A battery tray rolls out of a cart over two rollers just behind the front sill. This part holds one of them.

- Heights are from the floor, lengths from the sill's rear face.
- Sill: steel tube, 40 × 30 × 3 mm, from 50 to 80 mm high. Its corners are rounded to 4.5 mm, which leaves 21 mm of flat on the rear face.
- Roller: 35 mm cam follower, 18 mm wide, axis 23 mm behind the sill and 67.5 mm high. Its stud is 16 mm, 32.5 mm long, plain for the first 15.5 mm, then threaded for an 8 mm thin nut.
- A frame rail stands 37 mm from the roller's shoulder, on the stud's side.
- Tray underside: 85 mm high; it passes over the part.
- Nothing may hang below 50 mm.
- Load: 3.2 kN downward, with the tray fully out.
- Quantity: 200 a year.

The roller's stud sets the thickness. With 16 mm of plate, its plain part all but fills the hole and the nut clamps on thread; the stud's end then stays 4.5 mm short of the rail.

I cut a plain 50 × 32 mm block from S235 plate by laser and ream the 16 mm hole, since a cut hole is too rough to locate the stud. The front edge is welded to the sill all round, and the weld fills the gaps at the sill's rounded corners, flush underneath. The lower edge is level with the sill's underside at 50 mm, and the top at 82 mm leaves 3 mm under the tray.

The 3.2 kN acts 23 mm from the weld, which is 74 N m. Counting only the 16 × 21 mm that lies flat against the sill, that bends at about 63 N/mm². The roller's middle lies 18 mm beside the plate's, and the twist adds about 48 N/mm² of shear. Behind the axis 27 mm of plate remains, and the thinnest place, above the hole, is 6.5 mm.

CAD program (FreeCAD, mm):

```python
"""Roller lug. The origin is on the hole's axis, midway through the plate: 23 mm behind the sill, 67.5 mm above the floor. x points to the rear, y up."""

import FreeCAD as App
import Part
from FreeCAD import Vector

HALF = 1000
SILL_Z = 50
SKIRT_T = 2
SKIRT_BACK = HALF - SKIRT_T
HEAVY_T = 16
SILL = (40, 30, 3)
FLOOR_Z = SILL_Z + SILL[1]
RAIL_FROM = SILL[0] - SKIRT_BACK
TRAY_Z = FLOOR_Z + 5
ROLLER_R = 17.5
ROLLER_STUD = (16, 32.5)
SILL_ROLLER = Vector(259, RAIL_FROM + 23, TRAY_Z - ROLLER_R)
ROLLER_LUG = (50, 32)

plate = Part.makeBox(*ROLLER_LUG, HEAVY_T, Vector(RAIL_FROM - SILL_ROLLER.y, SILL_Z - SILL_ROLLER.z, -HEAVY_T / 2))
hole = Part.makeCylinder(ROLLER_STUD[0] / 2, HEAVY_T + 2, Vector(0, 0, -HEAVY_T / 2 - 1))

result = plate.cut(hole)
Part.show(result)
```
